In a robot joint's brake, a hardened steel star slips on the motor shaft when it is caught at speed. A spring presses on the star, and must not rub on it. We need the part that lies between them.

1. It slides on a hub 18 mm across and turns with it. The hub has two opposite slots, 3 mm wide, open toward the star. Inside them the shaft's thread is 16 mm across.
2. Star and hub flange leave 2.2 mm for this part and the spring, which works at a height of 1.4 mm.
3. The spring is either a disc that bears near its 18.3 mm bore, with 760 N, or a wave spring 18.3 to 24 mm across, with 160 N.
4. Slip torque is at most 2.4 N m, half of it on this face.
5. It must stay flat and wear slowly.
6. 140 a year.

With the spring at its working height, 2.2 - 1.4 = 0.8 mm remains, so this is a thin flat washer that has to be hard from the start. Hardening it after cutting could warp it. I therefore cut it by laser from spring steel strip that is already hardened, and tumble off the burrs.

It is 24 mm across, which supports the whole wave spring, and the disc spring's inner edge too. The 18.24 mm bore slides on the hub.

Two inward tabs, 2.75 mm wide, stand in the 3 mm slots and make it turn with the hub and spring. All slip then takes place between flat hard faces. The tabs end 0.15 mm short of the shaft's thread, at a radius of 8.15 mm. The slots' walls, 1.5 mm off the middle of the round hub, reach out to 8.87 mm, which leaves 0.72 mm of engagement. At 1.2 N m each tab carries 1,200 / (2 × 8.5) = 71 N, or 71 / (0.72 × 0.8) = 123 MPa, low for hard steel.

CAD program (CadQuery, mm):

```python
"""Pressure washer. Its tabs turn it with hub and spring, so that the star slips between two flat, hard faces."""

import cadquery as cq

SHAFT_END = 16
CLUTCH_D = 18
PRESSURE_D, PRESSURE_T, CLUTCH_SLOT = 24, 0.8, (3, 3.3)  # the washer between spring and star; width and depth of the slots for its tabs

tab_y = SHAFT_END / 2 + 0.15 + 2 / 2

result = (
    cq.Workplane("XY")
    .circle(PRESSURE_D / 2)
    .circle(CLUTCH_D / 2 + 0.12)
    .extrude(PRESSURE_T)
    .pushPoints([(0, tab_y), (0, -tab_y)])
    .rect(CLUTCH_SLOT[0] - 0.25, 2)
    .extrude(PRESSURE_T)
)
```
